Background: three telescopic struts brace the column of an indoor robot arm. Two are long and one is short; this is the sliding member of each.

Requirements:
- Slides in a tube of 13.5 mm bore, with at least 80 mm of overlap behind the tube's end.
- Passes the clamp that sits on the tube's end and holds pin and knob; beyond the tube its bore is 13 mm, for 28 mm.
- A 4 mm spring pin crosses tube and rod 20 mm inside the tube's end.
- The outer end lies 145 mm from that pin in the long struts and 105 mm in the short one. An M6 eye bolt screws in there.
- A knob's 4 mm dog point enters the rod 35 mm outward of the pin, square to it.
- Push or pull: 3.2 kN.
- 600 a year for all struts; installers should not be able to pick a wrong one.

Two lengths from the pin, 145 and 105 mm, add up to 250 mm. So one rod serves every strut: it is turned end for end in the short one, and there is no wrong one to pick. The end inside the tube then reaches 125 or 165 mm behind the tube's mouth.

That asks for symmetry about the pin hole. Both ends are tapped M6, 16 mm deep, and knob holes lie 35 mm to each side of the pin hole, at right angles to it. All cross holes are 4.1 mm.

The stock is bright S235 bar, 12.7 mm, which slides in the tube as bought, so it is only sawn, drilled and tapped. At a cross hole about 75 mm² remain, and 3200 N / 75 mm² is 43 MPa. Powder coat protects it. At 0.06 to 0.08 mm a side it brings the rod to 12.86 mm at most, which still passes the clamp's 13 mm. But it would narrow the cross holes to under 4 mm and clog the threads, so all five holes are plugged before coating.

The model, in CadQuery:

```python
"""Strut rod. z = 0 is the end that lies 105 from the spring pin's hole: the inner end in the long struts, the outer one in the short strut."""

import math
import cadquery as cq

PITCH = {3: 0.5, 4: 0.7, 5: 0.8, 6: 1, 8: 1.25, 10: 1.5}
DRILL_POINT = 140
ROD_D = 12.7
ROD_L = 250
CLAMP_PIN = 8
CLAMP_KNOB = 43
SPRING_PIN = (4, 24)  # through clamp, tube and rod: it carries the strut's pull
KNOB_PIN, ROD_HOLE = (4, 6), 105  # the knob's dog point enters a cross hole in the rod; the spring pin's hole, about which the rod is turned end for end in the short strut


def tapped(m, depth):
    """The cutter of a blind tapped hole that goes up from z = 0, with its core drilled two pitches deeper."""
    r, core = m / 2, round(m - PITCH[m] + 0.01, 1) / 2
    drilled = depth + 2 * PITCH[m]
    tip = drilled + core / math.tan(math.radians(DRILL_POINT / 2))
    return (
        cq.Workplane("XZ")
        .polyline([(0, 0), (r, 0), (r, depth), (core, depth), (core, drilled), (0, tip)])
        .close()
        .revolve(360, (0, 0), (0, 1))
    )


end_hole = tapped(6, 16)
knobs = [(0, ROD_HOLE + side * (CLAMP_KNOB - CLAMP_PIN)) for side in (-1, 1)]
knob_holes = cq.Workplane("XZ").pushPoints(knobs).circle((KNOB_PIN[0] + 0.1) / 2).extrude(ROD_D, both=True)
spring_pin_hole = cq.Workplane("YZ").center(0, ROD_HOLE).circle((SPRING_PIN[0] + 0.1) / 2).extrude(ROD_D, both=True)

result = (
    cq.Workplane("XY")
    .circle(ROD_D / 2)
    .extrude(ROD_L)
    .cut(end_hole)
    .cut(end_hole.mirror("XY").translate((0, 0, ROD_L)))
    .cut(knob_holes)
    .cut(spring_pin_hole)
)
```
